Each corner shell of a placement machine needs an inner side that also carries one gas spring of the hood. Positions are in mm as distance out from the machine's middle / height from the floor.

- Shell's front strip, to be joined along its inside: level at 1,442 from 784 to 815 out, arc of radius 418 to 1,149/1,275, straight on to a bend of radius 20, upright at 1,158 out from 1,257 to 1,080 high; 1,128 out from 1,040 to 845; 1,098 out from 838 down to 723.
- Gas spring: foot at 918/1,170, 120 N, its axis 19.6 from this part's face.
- Feeder guard: screw points at 1,101/1,019 and 1,101/1,041.
- Wires pass through at 1,060/1,077, in a grommet for a 16 mm hole. An M4 earth screw sits at 1,030/800.
- Placing heads sweep past to 906 out, up to 1,396 high.
- Left and right corners should share one piece.

1,200 a year.

One flat plate does for left and right, since all its holes go straight through. It is laser cut from 4.76 steel DC01.

The gas spring sets the thickness. Its 120 N act 19.6 from the face, so 120 x 19.6 = 2,350 N mm try to tilt its M6 screw. The plate gives that screw nearly five turns of thread; a 1.9 cover sheet would give fewer than two. The guard's M4 screws and the earth screw are tapped in the plate as well, so no loose nuts are needed inside the closed shell.

The front edge follows the inside of the strip, to which it is welded before coating. The rear edge stands at 908 out, 2 clear of the passing heads. Above them, from 1,404 up, an arm 38 high runs back to 784 and supports the strip's level top.

A 16 mm hole takes the wires' grommet. Four tapped holes carry the rest; without them the plate could hold neither spring, guard nor earth screw. The model has them at their drill sizes. These are M6 (drilled 5.0) at 918/1,170 for the gas spring, and M4 (drilled 3.3) at 1,101/1,019 and 1,101/1,041 for the guard and at 1,030/800 for the earth screw.

The model, in FreeCAD:

```python
"""Cheek. Y is minus the distance out from the machine's middle, Z is the height from the floor, and X = 0 is the middle of the plate's thickness."""

import math
import FreeCAD as App
import Part
from FreeCAD import Vector

T = 1.9
T5 = 4.76
GROMMET_D = 16
HEIGHT = 1444
WAIST_Z = 720
SEAM = 3
POST_Y, NOSE_Y, CHIN_Y, ROOF_Y, CROWN_R, CHEEK_Y = -1100, -1160, -1130, 783, 420, -908
CROWN = [(-1025, HEIGHT, CROWN_R - T), (NOSE_Y, 1264, 20)]
SHELL = [(-ROOF_Y - 1, HEIGHT), *CROWN, (NOSE_Y, 1080), (CHIN_Y, 1040), (CHIN_Y, 845), (POST_Y, 838), (POST_Y, WAIST_Z + SEAM)]
CHEEK_WAY = (-1060, 1077)
TAPPED = {5.0: [(-918, 1170)], 3.3: [(-1101, 1019), (-1101, 1041), (-1030, 800)]}  # by drill size: M6 for the gas spring, M4 for guard and earth screw
RIGHT = Vector(1, 0, 0)
UP = Vector(0, 0, 1)


def outline(points, x):
    """The face across X through corners (y, z) or (y, z, radius)."""
    corners, arcs = [Vector(x, *point[:2]) for point in points], []
    for k, (here, point) in enumerate(zip(corners, points)):
        if len(point) > 2 and point[2]:
            back = (corners[k - 1] - here).normalize()
            on = (corners[(k + 1) % len(corners)] - here).normalize()
            half = back.getAngle(on) / 2
            leg, rise = point[2] / math.tan(half), point[2] / math.sin(half) - point[2]
            arcs.append([here + back * leg, here + (back + on).normalize() * rise, here + on * leg])
        else:
            arcs.append([here])
    edges = []
    for arc, following in zip(arcs, arcs[1:] + arcs[:1]):
        if len(arc) > 1:
            edges.append(Part.Arc(*arc).toShape())
        if (following[0] - arc[-1]).Length > 1e-6:
            edges.append(Part.LineSegment(arc[-1], following[0]).toShape())
    return Part.Face(Part.Wire(edges))


def band(path, t):
    """The section of a sheet that lies to the left of a path (to the right if t is negative). A third number at a corner is its inside radius."""
    corners = [Vector(point[0], point[1], 0) for point in path]
    ways = [(b - a).normalize() for a, b in zip(corners, corners[1:])]
    near, far = [], []
    for here, point, before, after in zip(corners, path, ways[:1] + ways, ways + ways[-1:]):
        turn = before.cross(after).z * t
        mitre = UP.cross(before + after) * (1 / (1 + before.dot(after)))
        inside = point[2] if len(point) > 2 else abs(t)
        radii = (0, 0) if abs(turn) < 1e-9 else (inside + abs(t), inside) if turn > 0 else (inside, inside + abs(t))
        near.append((here.x, here.y, radii[0]))
        far.append((here.x + mitre.x * t, here.y + mitre.y * t, radii[1]))
    return near + far[::-1]


def sheet_sides(path):
    """The outer and the inner line of a folded sheet, both from the path's start."""
    section = band(path, T)
    return section[:len(path)], section[:len(path) - 1:-1]


profile = sheet_sides(SHELL)[1] + [(CHEEK_Y, WAIST_Z + SEAM), (CHEEK_Y, HEIGHT - 40, 10), (-ROOF_Y - 1, HEIGHT - 40)]
cheek = outline(profile, -T5 / 2).extrude(RIGHT * T5)
cheek = cheek.cut(Part.makeCylinder(GROMMET_D / 2, T5, Vector(-T5 / 2, *CHEEK_WAY), RIGHT))
for drill, centres in TAPPED.items():
    for centre in centres:
        cheek = cheek.cut(Part.makeCylinder(drill / 2, T5, Vector(-T5 / 2, *centre), RIGHT))

result = cheek
Part.show(result)
```
